An attendant raises and lowers a field robot's laser head by hand. The head hangs on four upright rods, and this part ties them together and gives the hand a hold.

- Rods: 16 mm, in a rectangle of 72 × 70 mm between centres. Two of them, 72 mm apart, end 154 mm above the middle of the clamps; the other two end 17 mm above it.
- A bought clamp grips each rod from the inside. Its flange, 51 wide and 30 high, stands 21 mm from the rod's axis and faces the flange of the clamp opposite, across the 72 mm side. This part goes between them.
- Each pair of flanges is joined by two M5 screws, 38 mm apart, right through.
- Lowered fully, the head rests on this part: its underside lands on the block that the rods slide through, with the middle of the clamps 24 mm above that block.
- The head weighs about 5 kg; allow a pull of 150 N if it sticks.
- Outdoors, easy to see, no sharp edges.
- 10 a year.

The clamps fix the thickness: 72 less twice 21 leaves 30 mm. The rest is a block 128 wide and 89 high, with the four flanges on its lower part and a finger opening above.

The screws cross at 24 mm height, in four 5.5 mm holes. The underside lies 9 mm below the flanges, so it lands before they do. The opening starts at 52, is 24 high and up to 102 wide, and has bevelled upper corners. Its height suits bare fingers; thick gloves will be tight. Its width is for a whole hand: four fingers take about 80 mm, the outer two partly under the bevels. Uncut, the two long rods pass the grip 13 mm from its faces, too near for a finger, and leave 60 mm of the bar's straight underside, room for three fingers. So I ask the rods' designer to cut those two 137 mm shorter, level with the other two: they still reach right through their clamps, and end 11 mm below the opening. The bar over it is 13 mm deep, and a 150 N pull bends it to about 3 MPa.

At ten a year I print it in yellow PETG. It lies on its side in the printer, so the layers run round the grip and the pull goes along them instead of parting them. The edges of both broad faces, round the opening too, have a 1.5 mm chamfer.

The part in CadQuery (millimetres). This model has only the handle and no rods:

```python
"""Handle."""

import cadquery as cq

CLEAR = {3: 3.4, 4: 4.5, 5: 5.5, 6: 6.6, 8: 9}  # ISO 273, medium
CLAMP_SCREWS = 38
UPRIGHT_Y = 35
HANDLE = (30, 128, 89)
HANDLE_BEVEL = 26
HANDLE_RIM = 13
HANDLE_CLAMP_Z = 24

HANDLE_SCREWS = [(b * UPRIGHT_Y + off * CLAMP_SCREWS / 2, HANDLE_CLAMP_Z) for b in (-1, 1) for off in (-1, 1)]

thick, y, top = HANDLE[0], HANDLE[1] / 2, HANDLE[2]
hand_y, hand_top, hand_low, hand_bevel = y - HANDLE_RIM, top - HANDLE_RIM, 2 * HANDLE_CLAMP_Z + 4, HANDLE_BEVEL - 8

hand = (
    cq.Workplane("YZ")
    .polyline([
        (hand_y, hand_low),
        (hand_y, hand_top - hand_bevel),
        (hand_y - hand_bevel, hand_top),
        (hand_bevel - hand_y, hand_top),
        (-hand_y, hand_top - hand_bevel),
        (-hand_y, hand_low),
    ])
    .close()
    .extrude(thick / 2, both=True)
    .edges("|X")
    .fillet(2)
)

handle = (
    cq.Workplane("YZ")
    .polyline([
        (y, 0),
        (y, top - HANDLE_BEVEL),
        (y - HANDLE_BEVEL, top),
        (HANDLE_BEVEL - y, top),
        (-y, top - HANDLE_BEVEL),
        (-y, 0),
    ])
    .close()
    .extrude(thick / 2, both=True)
    .edges("|X")
    .edges("not <Z")
    .fillet(6)
    .edges("|X")
    .edges("<Z")
    .fillet(4)
    .cut(hand)
    .faces("|X")
    .edges()
    .chamfer(1.5)
    .copyWorkplane(cq.Workplane("YZ", origin=(thick / 2, 0, 0)))
    .pushPoints(HANDLE_SCREWS)
    .hole(CLEAR[5])
)

result = handle
```
